This plate closes one end of a vehicle's frame, ties its four long members together and carries the plastic nose. Set x 0 at the frame's end face, y at the centreline and z at the height of the nose's tip.

The members have M6 nuts at y ±107, z -80 and 48, and at y ±210, z -65 and 110. The nose's inner side faces are 329.8 mm from the centreline at x 44 and close in by 2.6 degrees going forward. M4 screws come through them at x 44, z -45 and 65. The inner pair's undersides are at z -112. A plastic filler panel is glued underneath, with its top at z -115.3, y ±183, reaching from x -59 to 20. A scanner lead passes near the middle at z -68. Someone may lean on the nose with 200 N. It's needed at both ends, 200 a year.

One sheet of 3 mm 5052 can meet every neighbour if its edges are bent to suit, so I laser cut and fold it. The face bolts flat to all four members through eight 6.6 mm holes, which squares the frame.

The two side flanges run forward 53 mm and are bent to 92.6 degrees instead of 90, so they lie flat on the nose's drafted sides. Each has two pressed-in M4 nuts, because nobody can reach behind it once the nose is on. A 200 N side push at the tip, 203 mm ahead of the screws, becomes a couple of only about 60 N across the 660 mm width. The 200 N itself also bends the side flanges, to about 38 MPa if one takes it all. Leaning down on the tip is the harder case. It loads each screw with about 185 N fore or aft, as the two on a side are 110 mm apart, and bends the strips above and below the side openings to about 150 MPa if the nose gives them no help. That is close under the 160 MPa at which 5052-H32 may yield, so these openings mustn't grow.

The bottom edge folds back to x -59 and gives the filler panel a wide strip for glue.

A central opening of 130 x 135 mm passes the scanner's lead, and two side openings of 60 x 160 mm lighten the plate. All have 20 mm corners.

The model, in build123d:

```python
"""Bulkhead. The front one. Its side flanges lie on the drafted flats of the nose, here called the end cap. x counts from the vehicle's middle: the frame's end face, x 0 in the brief, is at FRAME_X."""

import math
from build123d import *

DOWN = (0, 0, -1)
AHEAD = (1, 0, 0)
BACK = (-1, 0, 0)
BOTH = (-1, 1)
SHEET = 3.04
CLEAR = {3: 3.4, 4: 4.5, 5: 5.5, 6: 6.6, 8: 9, 12: 13.5}
CLINCH = {4: (5.4, 7.9, 2), 5: (6.4, 8.7, 2), 6: (8.7, 11, 4)}  # hole, body, height
SHELL_WALL = 3
SHELL_SIDE = 335  # from the centreline to the flat side of the vehicle's cover
SEAM_X = 500
CAP_DRAFT = 2.6
CAP_SCREW_X, CAP_SCREW_Z = 522, (-45, 65)  # the nose's M4 screws
WEB_Y = 85
FLANGE_Y = 183
FRAME_X = 478
FRAME_BOTTOM = -112
BELLY_X = 417
CHANNEL_END_BOLTS = [(WEB_Y + 22, z) for z in (-80, 48)]  # y, z
TRAY_Y = 186
TRAY_END_BOLTS = [(TRAY_Y + 24, z) for z in (-65, 110)]
BULKHEAD_UNDER = FRAME_BOTTOM - SHEET - 0.3


def span(x0, x1, y0, y1, r=0, mode=Mode.ADD):
    with Locations(((x0 + x1) / 2, (y0 + y1) / 2)):
        if r:
            RectangleRounded(abs(x1 - x0), abs(y1 - y0), r, mode=mode)
        else:
            Rectangle(abs(x1 - x0), abs(y1 - y0), mode=mode)


def pierce(points, d):
    with Locations(*points):
        Circle(d / 2, mode=Mode.SUBTRACT)


def flange(start, end, out, toward, thick, reach, angle=90, radius=None):
    """A bend and its leg. start to end: where the sheet's flat ends, on the face inside the bend; out: along the sheet; the leg ends reach from that face."""
    radius, start = radius or thick, Vector(start)
    c, s = math.cos(math.radians(angle)), math.sin(math.radians(angle))
    on = lambda r, part: (r * math.sin(math.radians(angle * part)), radius - r * math.cos(math.radians(angle * part)))
    tip = lambda r: (r * s + (reach - radius) * c, radius - r * c + (reach - radius) * s)
    with BuildSketch(Plane(start, x_dir=out, z_dir=Vector(out).cross(Vector(toward))), mode=Mode.PRIVATE) as section:
        with BuildLine():
            for r in (radius, radius + thick):
                ThreePointArc(on(r, 0), on(r, 0.5), on(r, 1))
            Polyline(on(radius, 1), tip(radius), tip(radius + thick), on(radius + thick, 1))
            Line((0, 0), (0, -thick))
        make_face()
    extrude(section.sketch, (Vector(end) - start).length, dir=(Vector(end) - start).normalized())


def cap_side(side, wall=0):
    """The drafted flat on the side of an end cap; its z points outward."""
    lean = math.radians(CAP_DRAFT)
    return Plane((SEAM_X, side * (SHELL_SIDE - 1.2), 0), x_dir=(math.cos(lean), -side * math.sin(lean), 0), z_dir=(math.sin(lean), side * math.cos(lean), 0)).offset(-wall)


def cap_screws(wall=0):
    return [cap_side(side, wall).location * Pos(CAP_SCREW_X - SEAM_X, -side * z) for side in (-1, 1) for z in CAP_SCREW_Z]


x, low = FRAME_X + SHEET, BULKHEAD_UNDER + 2 * SHEET
flat, lean = cap_side(1, SHELL_WALL + 2 * SHEET), math.radians(CAP_DRAFT)
y = flat.origin.Y + (flat.origin.X - x - SHEET) * math.tan(lean)
z0, z1 = CAP_SCREW_Z[0] - 15, CAP_SCREW_Z[1] + 15
half = [(FLANGE_Y, low), (295, -96), (y, z0), (y, z1), (295, 140), (FLANGE_Y, 160)]
with BuildPart() as bulkhead:
    with BuildSketch(Plane.YZ.offset(FRAME_X)):
        Polygon(*half, *[(-a, z) for a, z in half[::-1]], align=None)
        pierce([(side * a, z) for side in BOTH for a, z in CHANNEL_END_BOLTS + TRAY_END_BOLTS], CLEAR[6])
        span(-65, 65, -80, 55, 20, Mode.SUBTRACT)
        for side in BOTH:
            span(side * 235, side * 295, -60, 100, 20, Mode.SUBTRACT)
    extrude(amount=SHEET)
    for side in BOTH:
        flange((x, side * y, z0), (x, side * y, z1), (0, side, 0), AHEAD, SHEET, 53, 90 + CAP_DRAFT)
    flange((FRAME_X, -FLANGE_Y, low), (FRAME_X, FLANGE_Y, low), DOWN, BACK, SHEET, FRAME_X - BELLY_X - 2)
    with Locations(*cap_screws(SHELL_WALL)):
        Hole(CLINCH[4][0] / 2, 2 * SHEET)

result = bulkhead.part
```
